A robot finger both bends and swings sideways at its knuckle. This part joins the two axes. The datum is the middle of the bending axle: x across, y toward the palm, z toward the fingertip.

- Bending axle: 2.97 mm, along x, 0 to 80 degrees, in two bought bushes 3 x 4 x 3. The finger's ears stand outside, 14.2 mm apart, and are rounded about the axle with a radius of 4 mm.
- A rocker 7.2 mm wide turns on the same axle, in the middle. The rod eye on it sweeps a radius of 10.3 mm at the back. With the finger straight, the eye's pin lies level with the axle, 7.5 mm behind it; from there the rocker turns it up to 56 degrees toward the wrist and 81 toward the fingertip.
- Swing pin: 3 mm, along y at z = -12, held in a lug of the palm that reaches from y = -1 to 2.9 with a radius of 3. The finger swings by up to 15 degrees from the lug's own centre line. Bought bushes 3 x 4 x 2 are available.
- Load: three rods press the finger toward the wrist with 1,370 N in all.
- Nothing may poke into the rocker from behind.
- 800 a year.

Two crossed axes 12 mm apart, with a rocker running through the middle, call for an open frame, milled from 7075 and anodised.

Below, two cheeks straddle the palm's lug with 0.05 mm of play a side. Each holds a short bush; their centres are 6 mm apart, which steadies the finger against tipping fore and aft. Above, two side walls carry the axle's bushes in hubs 14.1 mm wide over all, which just fit between the ears. The window between the walls is 7.4 mm wide for the 7.2 mm rocker.

Walls and cheeks meet at four corners of about 2 x 2 mm. The back pair lies nearer the axle and takes two thirds of the 1,370 N, which presses them with about 113 MPa. They also bend: the axle's bushes bear 5.55 mm from the middle, 0.85 mm outside the corners' centres, so the 451 N on each back corner add 383 N mm, or about 288 MPa. Together that is about 400 MPa at the outer edge, against a yield of about 500 MPa for 7075-T6. It holds with a fifth in hand, so the corners must not get thinner.

At the back a guard 1.2 mm thick closes the window. Its inner face lies at y = -10.6, 0.3 mm outside the rod eye's sweep. It rises to z = 5.6 and narrows to 7.2 mm above z = 1.

The model, in OpenSCAD:

```openscad
// Knuckle block. A bush in each cheek, 6 apart, carries the finger on the palm's pin.

$fn = 96;
eps = 0.01;

LEAD_IN = 0.3;
BUSH_D = 4;
BUSH_SHORT = 2;
SLIDE_PLAY = 0.05;
SWING_Z = -12;
SWING_R = 3;
LUG_Y = [-1, 2.9];
BLOCK_W = 11.4;
BLOCK_WINDOW = 7.4;
BLOCK_HUB_W = 14.1;
HUB_R = 2.9;
GUARD_Y = -11.8;
GUARD_T = 1.2;
GUARD_W = 7.2;
GUARD_TOP = 5.6;
GUARD_SHOULDER = 1;
GUARD_FOOT = -8.7;
BLOCK_SILL = -5.4;
CHEEK_T = BUSH_SHORT + SLIDE_PLAY;
LEDGE_W = 15.3;
LEDGE = [-2.9, -1, -6.5, -4.5];  // under each ear

half = BLOCK_W / 2;
low = SWING_Z - SWING_R;
front = LUG_Y[1] + CHEEK_T;
back = LUG_Y[0] - CHEEK_T;
inner = GUARD_Y + GUARD_T;

function unit(v) = v / norm(v);
function flat(c) = [c[0], c[1]];

// The arc that rounds corner p, between its neighbours.
function arc(before, p, after, r) =
    let (to_before = unit(before - p),
         to_after = unit(after - p),
         bend = acos(to_before * to_after) / 2,
         centre = p + unit(to_before + to_after) * r / sin(bend),
         first = p + to_before * r / tan(bend) - centre,
         start = atan2(first[1], first[0]),
         sweep = (180 - 2 * bend) * sign(cross(-to_before, to_after)),
         steps = max(1, round($fn * abs(sweep) / 360)))
    [for (i = [0 : steps])
        let (a = start + sweep * i / steps)
        centre + r * [cos(a), sin(a)]];

// A polygon through [u, v] or [u, v, corner radius].
module outline(corners) {
    n = len(corners);
    polygon([for (k = [0 : n - 1])
        let (c = corners[k], r = is_undef(c[2]) ? 0 : c[2])
        each r > 0
            ? arc(flat(corners[(k + n - 1) % n]), flat(c), flat(corners[(k + 1) % n]), r)
            : [flat(c)]]);
}

module panel(u0, u1, v0, v1, r = 0) {
    outline([[u0, v0, r], [u1, v0, r], [u1, v1, r], [u0, v1, r]]);
}

// Extrudes an (x, z) sketch.
module along_y(start, end) {
    translate([0, end, 0])
        rotate([90, 0, 0])
            linear_extrude(height = end - start)
                children();
}

// Extrudes a (y, z) sketch to both sides.
module across(width) {
    rotate([90, 0, 90])
        linear_extrude(height = width, center = true)
            children();
}

// A hole up along z from its mouth at the origin, with a 45 degree lead-in.
module hole(d, depth, lead) {
    rotate_extrude()
        polygon([[0, -eps], [d / 2 + lead + eps, -eps], [d / 2, lead],
                 [d / 2, depth], [0, depth]]);
}

module body() {
    intersection() {
        across(BLOCK_W + 2 * eps)
            outline([[GUARD_Y, GUARD_FOOT], [back, GUARD_FOOT], [back, low],
                     [front, low], [front, GUARD_FOOT], [HUB_R, BLOCK_SILL],
                     [HUB_R, HUB_R, HUB_R], [-HUB_R, HUB_R, HUB_R],
                     [-HUB_R, BLOCK_SILL, 1.6], [inner, BLOCK_SILL, 1.6],
                     [inner, GUARD_TOP], [GUARD_Y, GUARD_TOP, 1]]);
        along_y(GUARD_Y - eps, front + eps)
            outline([[1.9, low, SWING_R - 0.1], [half, GUARD_FOOT - 0.3],
                     [half, GUARD_TOP + eps], [-half, GUARD_TOP + eps],
                     [-half, GUARD_FOOT - 0.3], [-1.9, low, SWING_R - 0.1]]);
    }
}

module shoulders() {
    for (side = [0, 1])
        mirror([side, 0, 0])
            translate([GUARD_W / 2, GUARD_Y - eps, GUARD_SHOULDER])
                cube([BLOCK_W, GUARD_T + 2 * eps, 2 * GUARD_TOP]);
}

// Open at the bottom, except over the two cheeks.
module window() {
    difference() {
        translate([0, 0, GUARD_FOOT - eps])
            linear_extrude(height = GUARD_TOP - GUARD_FOOT + 2 * eps)
                panel(-BLOCK_WINDOW / 2, BLOCK_WINDOW / 2, inner, 2 * front, 1.6);
        across(BLOCK_W) {
            panel(back, LUG_Y[0] - SLIDE_PLAY, low, GUARD_FOOT);
            panel(LUG_Y[1] + SLIDE_PLAY, front + eps, low, GUARD_FOOT);
        }
    }
}

difference() {
    union() {
        difference() {
            body();
            shoulders();
        }
        across(BLOCK_HUB_W) circle(HUB_R);
        across(LEDGE_W) panel(LEDGE[0], LEDGE[1], LEDGE[2], LEDGE[3]);
    }
    window();
    across(BLOCK_W + 4 * eps)
        panel(LUG_Y[0] - SLIDE_PLAY, LUG_Y[1] + SLIDE_PLAY, low - eps, GUARD_FOOT);
    for (side = [-1, 1])
        translate([side * BLOCK_HUB_W / 2, 0, 0])
            rotate([0, -90 * side, 0])
                hole(BUSH_D, BLOCK_HUB_W / 2, LEAD_IN);
    for (mouth = [[front, 90], [back, -90]])
        translate([0, mouth[0], SWING_Z])
            rotate([mouth[1], 0, 0])
                hole(BUSH_D, CHEEK_T, LEAD_IN);
}
```
